Our heated laboratory water bath empties through a soft silicone hose, 9 mm in the bore and 13 mm outside, which is stowed in a pocket in the cabinet's side. Please design the stopper for its free end.

The user pulls on the stopper to draw the hose out through a fixed bushing of 14 mm bore. That takes about 2 N, and the stopper must stay in. It is then pulled out by hand, often with wet fingers. When the hose is pushed back, its end must not disappear behind the bushing.

Stowed, the hose's end lies 14 mm outside the bushing's face and 16 mm inside the cabinet's outer face. The stopper must not stand proud of the cabinet, and it leaves through an opening 21 mm wide and 62 mm high, whose nearer side is 8.5 mm from the hose's axis.

Water up to 80 °C stands 216 mm above it. Cleaning is with 70% ethanol. We build 300 baths a year, with one stopper each.

Water pressure hardly matters here: 216 mm of water is 2.1 kPa, which pushes on a 9 mm bore with 0.13 N. The pull of the hand decides the shape.

A barb 10.8 mm across stretches the 9 mm hose by a fifth. Its 5 mm cone starts at 8 mm, so it enters the bore freely. Behind the crest a square step drops to a 9 mm neck, where the hose closes again and resists the pull. The stem is 14 mm long, so the stretched hose stays outside the bushing.

The head is 16 mm across and can't enter the 14 mm bushing, yet passes the 21 mm opening, 0.5 mm clear of its nearer side. It is 13 mm long, which leaves it 3 mm inside the cabinet's face. A waist 9 mm across and 6 mm wide gives wet fingertips an edge to pull on.

All of this is round, so at 300 a year it is turned from acetal bar, without a mould. Acetal stands the warm water and the ethanol.

The part in CadQuery (millimetres):

```python
"""Drain plug."""

import cadquery as cq

HOSE_BORE = 9
BARB_D = 1.2 * HOSE_BORE
BARB_CONE = 5

PLUG_TIP, PLUG_NECK, PLUG_STEM, PLUG_GRIP, PLUG_D, PLUG_WAIST = HOSE_BORE - 1, (HOSE_BORE, 8), 14, 13, 16, (3, 9)

r, neck, crest, head, (low, high) = PLUG_NECK[0] / 2, -PLUG_NECK[1], BARB_D / 2, PLUG_D / 2, PLUG_WAIST
# its barb holds ten times the pull that draws the hose out, and its head stops at the pocket's bushing
plug = (
    cq.Workplane("XZ")
    .polyline([
        (0, -PLUG_STEM), (PLUG_TIP / 2, -PLUG_STEM), (crest, BARB_CONE - PLUG_STEM), (crest, neck), (r, neck), (r, 0), (head, 0), (head, low),
        (r, low), (r, high), (head, high), (head, PLUG_GRIP - 1), (head - 1, PLUG_GRIP), (0, PLUG_GRIP),
    ])
    .close()
    .revolve(360, (0, 0, 0), (0, 1, 0))
)

result = plug
```
